- Finger-tightened screw that clamps a sliding block to an easel's mast.
- Along its axis, from outside: a brass washer 18 across and 1.6 thick, 25 mm of block with a 6.6 hole, then the mast's face. A captive steel nut, M6 x 1 and 6 thick, starts 9 mm behind that face. The slot's floor is 18 behind it and must not be touched, or the clamp won't grip.
- A shelf overhangs, its underside 41 mm above the axis and its front edge 33 in front of the washer. The screw should stay beneath it, with room for fingers.
- Fingers supply 0.5 N m, which should pull about 320 N.
- Used daily in heated rooms.
- 600 a year, two to an easel.

I work out the stud first. The nut's far face is 1.6 + 25 + 9 + 6 = 41.6 mm from the screw's seat and the slot's floor is at 44.6. A 43 mm stud fills the nut and stops 1.6 short of the floor. A 0.7 mm chamfer on its tip helps it find the thread.

The head is 18 across, so 0.5 N m takes a pair of forces of about 28 N at the rim. It leaves 32 mm below the shelf for fingers. A collar 12 across and 6 long bears on the washer and holds the rim off the wood, so fingertips get behind it. With its 3 mm dome the whole head is 18 long and stays 15 behind the shelf's edge.

Head and stud are turned in one piece from brass bar, so the stud can't work loose from the head. At 320 N the thread's 20 mm² carries 16 N/mm², little for brass.

The part in FreeCAD (millimetres):

```python
"""Slider knob. A thumb screw with a domed head, M6."""

import math

import FreeCAD as App
import Part
from FreeCAD import Vector

M6 = 6
KNOB_EASE = 1.5
KNOB_D, KNOB_L, KNOB_DOME = 18, 18, 3  # the rim is knurled on the lathe and drawn plain
COLLAR_D = 12
COLLAR_L = 6
STUD_L = 43
TIP_CHAMFER = 0.7


def dome_radius(d, rise):
    return (d * d / 4 + rise * rise) / (2 * rise)


r, rim = KNOB_D / 2, KNOB_L - KNOB_DOME
outline = Part.makePolygon([
    Vector(0, 0, KNOB_L),
    Vector(0, 0, -STUD_L),
    Vector(M6 / 2 - TIP_CHAMFER, 0, -STUD_L),
    Vector(M6 / 2, 0, TIP_CHAMFER - STUD_L),
    Vector(M6 / 2, 0, 0),
    Vector(COLLAR_D / 2, 0, 0),
    Vector(COLLAR_D / 2, 0, COLLAR_L),
    Vector(r, 0, COLLAR_L),
    Vector(r, 0, rim),
])
dome_r = dome_radius(KNOB_D, KNOB_DOME)
dome_mid = Vector(r / 2, 0, KNOB_L - dome_r + math.sqrt(dome_r**2 - (r / 2) ** 2))
dome = Part.Arc(Vector(r, 0, rim), dome_mid, Vector(0, 0, KNOB_L)).toShape()
profile = Part.Face(Part.Wire(outline.Edges + [dome]))
knob = profile.revolve(Vector(0, 0, 0), Vector(0, 0, 1), 360)

cylinders = [f for f in knob.Faces if isinstance(f.Surface, Part.Cylinder)]
grip = max(cylinders, key=lambda f: f.CenterOfMass.z)
grip_edges = [e for e in grip.Edges if isinstance(e.Curve, Part.Circle)]
knob = knob.makeFillet(KNOB_EASE, grip_edges)

result = knob
Part.show(result)
```
